A generator's long side needs a cover that holds its control panel and helps to carry the tank. Positions are x/z from the case's middle and the ground. It is fixed with M5 screws to the case ends at −237/389, −264/187, 225/361 and 248.5/112, and with M6 bolts to the base at −101/37 and 159/37, all about 175 mm from the middle plane. The 1.2 mm steel panel, about 380 x 290 mm, has its face at 196 mm and 4.8 mm tapping screws at −168/346, −16/338, 159/301, 159/94, −3/97 and −122/144. The top is screwed down at x = −153 and 137, 157 mm out, with M5 screws and its underside at 419 mm, and the tank at x = −90 and 70, 138 mm out, with M6 screws, the underside of its flange at 377 mm, and 18 N at each point plus shocks. A 140 mm wheel turns at −218/70. Cooling air enters here. Outdoor use; 50,000 a year.

The cover is a large curved skin with many fixing points, which suits one injection moulding in UV-stabilised PP with a 3 mm wall.

The panel lies on a ledge that overlaps its edge by about 4.5 mm. At each screw the ledge widens into an ear over a 9.4 mm boss, so the thin steel is backed where it is clamped.

Four lugs reach inward at the upper edge, two for the top and two for the tank. They are 22 mm wide and 3.2 mm thick, with a gusset along each side that deepens toward the cover, where bending is greatest. Clip-on nuts slide over their ends, and one slide in the mould cores their holes.

Eight curved slots beside the panel, 7 and 9 mm wide, give about 4,000 mm² for air. The arch leaves at least 6 mm round the wheel. The screws to the ends and base sit in drafted recesses.

The part in CadQuery (millimetres):

```python
"""Front cover, drawn lying face up: x runs as in the brief, y is the height above the ground and z the distance out from the middle plane."""

import math
import cadquery as cq

WALL, MID_WALL = 3, 1.7
DRAFT = 1
HALF = 174.4  # half the width of base, top and end shells
CLIP = 0.6  # sheet of the cage nuts, and so the seam beside the covers
RIM = HALF + CLIP
MIDDLE = 227  # half height
PROFILE = [(-195, 15, 0), (-20, 15, 0), (175, 15, 0), (250, 46, 46), (279, 110, 81), (283, 170, 90), (268, 314, 101), (249, 384, 116), (190, 426, 168), (105, 432.5, 180), (-45, 423.5, 185),
           (-90, 424.5, 171), (-195, 436, 180), (-256, 401, 245), (-286, 215, 270), (-265, 60, 288)]  # (x, z, heading)
LUG, LUG_W, LUG_TIP = 3.2, 22, 9  # lugs for the cage nuts: thickness, width, hole to free edge
WING = [(0, RIM, 0), (0, 186, 35), (12, 189, 65), (45, 207, 75), (85, 210, 88), (128, 210, 90)]
BROW = [(-1, RIM, 0), (-1, 187, 35), (11, 190, 62), (44, 211, 68), (84, 221, 78), (127, 225, 85)]
SECTIONS = 24  # steps between the sections of a dome
SWEEP_FOOT = [(-74, 428, 173), (-25, 416, 188), (30, 406, 194), (100, 385, 201), (150, 363, 203), (173, 335, 205), (185, 300, 206), (196, 255, 206), (202, 180, 206),
              (198, 118, 204), (183, 87, 201), (150, 73, 200), (90, 69, 200), (0, 64, 199), (-115, 60, 197)]
SWEEP_CREST = [(-71, 430, 178), (-23, 419, 192), (31, 412, 198), (102, 399, 205), (164, 381, 210), (198, 353, 211), (218, 293, 214), (229, 193, 213), (224, 122, 212),
               (205, 80, 205), (168, 59, 204), (100, 56, 205), (45, 56, 205), (-30, 57, 205), (-117, 58, 204)]
SWEEP_CLOSE = [(-123, 0), (-320, 0), (-320, 470), (-90, 470)]
WINDOW = [(-188, 307), (-182, 342), (-165, 360), (-135, 366), (-65, 360), (15, 346), (95, 329), (152, 314), (175, 299), (187, 257), (193, 177), (189, 117), (175, 89),
          (145, 77), (88, 75), (-5, 87), (-85, 109), (-135, 140), (-170, 197), (-185, 257)]
WINDOW_CREST = [(-236, 312), (-227, 360), (-204, 384), (-160, 389), (-70, 376), (17, 355), (96, 333), (154, 317), (178, 301), (190, 257), (196, 177), (192, 116), (177, 86),
                (146, 74), (88, 71), (-6, 75), (-112, 90), (-182, 122), (-217, 192), (-233, 254)]
PANEL_Y, PANEL_T = 196, 1.2  # the panel stands upright
VENTS = [(9, (-179, 366), (-197, 349), (-206, 307)), (9, (-206, 300), (-204, 270), (-200, 240)), (9, (-199, 233), (-191, 202), (-180, 175)), (9, (-175, 166), (-158, 143), (-136, 125)),
         (7, (194, 304), (202, 276), (207, 242)), (7, (207.5, 236), (210, 206), (211, 177)), (7, (211, 171), (209, 140), (203, 109)), (7, (200, 102), (183, 77), (153, 66))]
PANEL_SCREWS = [(-168, 346), (-16, 338), (159, 301), (159, 94), (-3, 97), (-122, 144)]
ARCH_CREASE = [(-105.5, 96), (-111, 80), (-116, 63)]
LEFT_SCREWS = [(-237, 389), (-264, 187)]
RIGHT_SCREWS = [(225, 361), (248.5, 112)]
BASE_BOLTS = [(-101, 37), (159, 37)]
TOP_SCREWS, TOP_SCREW_Y, TOP_SEAT = (-153, 137), 157, 422
AXLE_X = -218
WHEEL_D = 140
ARCH_R = 76
TANK_Z = 378
TANK_T = 1
TANK_SCREWS = (-90, 70)
TANK_SCREW_Y = 138


def inset(points, d):
    """A closed outline moved in by d."""
    flat = [cq.Vector(*p) for p in points]
    way = math.copysign(1, sum(a.cross(b).z for a, b in zip(flat, flat[1:] + flat[:1])))
    out = []
    for a, b, c in zip(flat[-1:] + flat, flat, flat[1:] + flat[:1]):
        u, v = (b - a).normalized(), (c - b).normalized()
        q = b + cq.Vector(0, 0, way).cross(u + v) * (d / (1 + u.dot(v)))
        out.append((q.x, q.y))
    return out


def lengths(points):
    return [sum(math.dist(a[:2], b[:2]) for a, b in zip(points[:k], points[1:])) for k in range(len(points))]


def curve(points, z=0):
    """Edges of a closed smooth line through the points."""
    spots = [cq.Vector(p[0], p[1], z) for p in points]
    after = spots[1:] + spots[:1]
    ways = [((b - a).normalized() * (c - b).Length + (c - b).normalized() * (b - a).Length).normalized() for a, b, c in zip(spots[-1:] + spots, spots, after)]
    return [cq.Edge.makeBezier([a, a + u * ((b - a).Length / 3), b - v * ((b - a).Length / 3), b]) for a, u, b, v in zip(spots, ways, after, ways[1:] + ways[:1])]


def profile(w, y=0, d=0):
    """Guide points of the profile's stretches, w inside the skin, shrunk by d and lifted to y."""
    ways = [cq.Vector(math.cos(math.radians(heading)), math.sin(math.radians(heading)), 0) for x, z, heading in PROFILE]
    spots = [cq.Vector(x - way.y * w, z + way.x * w, 0) for (x, z, heading), way in zip(PROFILE, ways)]

    def shrunk(p):
        return cq.Vector(p.x * (1 - d / 283), MIDDLE + (p.y - MIDDLE) * (1 - d / 209), y)

    pairs = zip(spots, ways, spots[1:] + spots[:1], ways[1:] + ways[:1])
    return [[shrunk(p) for p in (a, a + u * ((b - a).Length * 0.345), b - v * ((b - a).Length * 0.345), b)] for a, u, b, v in pairs]


def skinned(*rows):
    """A solid guided by rows from profile()."""
    n = len(rows) - 1
    wires = []
    for k in range(SECTIONS + 1):
        t = (k / SECTIONS) ** 2  # sections lie closer together near the rim
        pull = [math.comb(n, i) * t**i * (1 - t) ** (n - i) for i in range(n + 1)]
        edges = []
        for net in zip(*rows):
            points = [sum((p * f for p, f in zip(column, pull)), cq.Vector(0, 0, 0)) for column in zip(*net)]
            edges.append(cq.Edge.makeBezier(points))
        wires.append(cq.Wire.assembleEdges(edges))
    return cq.Solid.makeLoft(wires)


def ruled(*rows):
    """A solid that runs straight from row to row of edges."""
    sides = [cq.Face.makeRuledSurface(a, b) for low, high in zip(rows, rows[1:]) for a, b in zip(low, high)]
    ends = [cq.Face.makeFromWires(cq.Wire.assembleEdges(row), []) for row in (rows[0], rows[-1])]
    return cq.Solid.makeSolid(cq.Shell.makeShell(sides + ends))


def pad(outline, z0, z1):
    """An outline raised from z0 to z1."""
    return cq.Workplane("XY", origin=(0, 0, z0)).polyline(outline).close().extrude(z1 - z0)


def post(d, z0, z1, draft=0):
    """A round of diameter d at z0 that narrows toward z1 by the draft."""
    tip = d / 2 - abs(z1 - z0) * math.tan(math.radians(draft))
    return cq.Workplane("XZ").polyline([(0, z0), (d / 2, z0), (tip, z1), (0, z1)]).close().revolve(360, (0, 0), (0, 1))


TOP_LUGS = [cq.Plane(origin=(x, TOP_SEAT - WALL - CLIP, TOP_SCREW_Y), xDir=(0, 0, 1), normal=(0, 1, 0)) for x in TOP_SCREWS]
TANK_LUGS = [cq.Plane(origin=(x, TANK_Z - TANK_T - CLIP, TANK_SCREW_Y), xDir=(0, 0, 1), normal=(0, 1, 0)) for x in TANK_SCREWS]


def recess(d, w, deep=60):
    """A screw's recess above its seat at z = 0, grown by w."""
    return post(d + 2 * w + 2 * (deep + w) * math.tan(math.radians(DRAFT)), deep, -w, DRAFT)


def lug(length, hole):
    """A gusseted lug for a cage nut; the screw's side lies on z = 0."""
    def section(x):
        grow, high = (x - 7) * 0.0095, (x + LUG_TIP) * 0.28 + 1
        y0, y1, z0 = LUG_W / 2 - 2.2 - grow, LUG_W / 2 + grow, -LUG - grow
        outline = [(-y1, grow), (y1, grow), (y1, z0 - high), (y0, z0 - high), (y0, z0), (-y0, z0), (-y0, z0 - high), (-y1, z0 - high)]
        return cq.Wire.makePolygon([cq.Vector(x, y, z) for y, z in outline], close=True)
    return cq.Workplane(obj=cq.Solid.makeLoft([section(-LUG_TIP), section(length)], True)).cut(post(hole, -LUG - 1, 1))


def dome(rows, w):
    return skinned(*(profile(w * math.cos(math.radians(lean)), y - w * math.sin(math.radians(lean)), d) for d, y, lean in rows))


def sweep_cut(w):
    """The scoop that leaves the raised brow round the right of the window."""
    def section(line, d, level=None):
        plan = inset([p[:2] for p in line] + SWEEP_CLOSE, d - w * 0.7)
        spots = [cq.Vector(*q, level or p[2] - w * 0.8) for q, p in zip(plan, line)]
        back = [spots[-1], *(cq.Vector(*q, level or line[0][2]) for q in plan[len(line):]), spots[0]]
        return [cq.Edge.makeSpline(spots, parameters=lengths(SWEEP_FOOT)), *(cq.Edge.makeLine(a, b) for a, b in zip(back, back[1:]))]
    return ruled(section(SWEEP_FOOT, 1, 160), section(SWEEP_FOOT, 0), section(SWEEP_CREST, 0), section(SWEEP_CREST, -1, 240))


def arch(r, z0, z1, draft=0):
    """The room round a wheel, open below."""
    top = WHEEL_D / 2
    x, z = AXLE_X + r * math.cos(0.2), top + r * math.sin(0.2)
    return (
        cq.Workplane("XY", origin=(0, 0, z0))
        .moveTo(x, z)
        .threePointArc((AXLE_X, top + r), (AXLE_X - r, top))
        .lineTo(AXLE_X - r, -10)
        .lineTo(x + (z + 10) * math.tan(0.2), -10)
        .close()
        .extrude(z1 - z0, taper=draft)
    )


def cover_form(w):
    """The solid side cover, w inside its skin."""
    seat = PANEL_Y - PANEL_T
    window = ruled(*(curve(inset(line, d), y) for line, d, y in ((WINDOW, 0.3 - w, seat - w), (WINDOW, -w, PANEL_Y + 2.5 - w), (WINDOW_CREST, -w * 0.8, 211.5 - w * 0.8))))
    brow = cq.Workplane(obj=dome(BROW, w)).cut(sweep_cut(w))
    form = cq.Workplane(obj=dome(WING, w)).cut(window).union(brow)
    form = form.cut(arch(ARCH_R + 1 + w, 230, 170, DRAFT))
    for spots, d in ((LEFT_SCREWS + RIGHT_SCREWS, 13), (BASE_BOLTS, 19)):
        for x, z in spots:
            form = form.cut(recess(d, w * 0.8 + (w >= WALL)).translate((x, z, RIM + WALL)))
    return form


def window_opening(z0, z1):
    """The hole inside the panel's ledge, with an ear at each screw."""
    ears = cq.Workplane("XY", origin=(0, 0, z0)).pushPoints(PANEL_SCREWS).circle(10).extrude(z1 - z0)
    return pad(inset(WINDOW, 5.5), z0, z1).cut(ears)


def vent(wide, *line):
    """A slot of even width along an arc, with square ends."""
    spots = [cq.Vector(*p) for p in line]
    centre = cq.Edge.makeThreePointArc(*spots).arcCenter()
    r = (spots[0] - centre).Length
    outer, inner = ([(centre + (p - centre) * ((r + side * wide / 2) / r)).toTuple()[:2] for p in spots] for side in (1, -1))
    return (
        cq.Workplane("XY", origin=(0, 0, 190))
        .moveTo(*outer[0])
        .threePointArc(outer[1], outer[2])
        .lineTo(*inner[2])
        .threePointArc(inner[1], inner[0])
        .close()
        .extrude(30)
    )


def cover_shell():
    seat = PANEL_Y - PANEL_T
    skin = cover_form(0)
    cover = skin.cut(cover_form(WALL)).cut(window_opening(seat - 5, seat + 1))
    for slot in VENTS:
        cover = cover.cut(vent(*slot))
    crease = pad(ARCH_CREASE + [(x + 1.5, z) for x, z in ARCH_CREASE[::-1]], RIM + 10, 230)
    cover = cover.cut(crease.cut(skin.translate((0, 0, -0.7))))
    for spots, d in ((LEFT_SCREWS + RIGHT_SCREWS, 5.6), (BASE_BOLTS, 6.8)):
        for x, z in spots:
            cover = cover.cut(post(d, RIM - 1, RIM + WALL + 1).translate((x, z, 0)))
    block = cq.Workplane("XY", origin=(0, 0, 100)).box(600, 440, RIM - 100, centered=(True, False, False))
    room = cover_form(MID_WALL).union(block)
    for spots, length in ((TOP_LUGS, 40), (TANK_LUGS, 76)):
        for at in spots:
            placed = cq.Workplane(obj=lug(length, 6.8).val().moved(cq.Location(at)))
            cover = cover.union(placed.intersect(room))
    return cover


screws = PANEL_SCREWS
boss_d = 9.4
hole = 3.8

cover = cover_shell()
for x, z in screws:
    cover = cover.union(post(boss_d, PANEL_Y - PANEL_T - 1, PANEL_Y - 15, DRAFT).translate((x, z, 0)))
for x, z in screws:
    cover = cover.cut(post(hole, PANEL_Y - 15, PANEL_Y).translate((x, z, 0)))

result = cover
```
